In the machine bay of a vending kiosk, a 2 mm steel shelf carries a freezer and a compressor. It needs three cross members between two welded steel rails.

- The rails' inner faces are parallel and 680 mm apart; the rails are 30 mm high.
- The shelf lies on the rails' top faces and must also rest on each cross member.
- The rails are of mild steel, and the shelf is fixed to them alone.
- The worst-placed one carries 400 N near its middle. Allow for double that when the kiosk is rolled over a sill.
- Sag under the standing load: less than 1 mm.
- An electrical box stands below, so nothing may reach more than 45 mm under the rails' top.
- Indoors, with some condensation.
- 600 a year.

This is a beam of 680 mm span with its load in the middle. I treat its ends as free to tilt, which is the harsher case: 400 x 680 / 4 = 68 N m.

Square tube of 30 x 30 x 1.5 in S235 has, with its rounded corners, a section modulus of about 1,460 mm³, so the stress is 47 MPa, and 93 MPa over a sill. It sags by about 0.6 mm. A thicker wall would only add mass.

The 30 mm height matches the rails. With the undersides level in the welding jig, the tops are level too, and the shelf lies flat on all of them. It also stays well above the electrical box.

The piece is stock tube, sawn square to 680 mm. It has no holes, because the welds hold it and the shelf is fixed elsewhere. All three are the same, so the saw's stop is set once.

CAD program (OpenSCAD, mm):

```openscad
// Cross tube.

$fn = 96;

WIDTH = 800;
SECTION = 30;
WALL = 1.5;
RADIUS = 3;

module oblong(size, r) {
    translate([r, r])
        offset(r = r)
            square([size[0] - 2 * r, size[1] - 2 * r]);
}

// A length of box section along x with one corner at the origin.
module box_tube(size, wall) {
    rotate([90, 0, 90])
        linear_extrude(height = size[0])
            difference() {
                oblong([size[1], size[2]], RADIUS);
                translate([wall, wall])
                    oblong([size[1] - 2 * wall, size[2] - 2 * wall], RADIUS - wall);
            }
}

box_tube([WIDTH - 4 * SECTION, SECTION, SECTION], WALL);
```
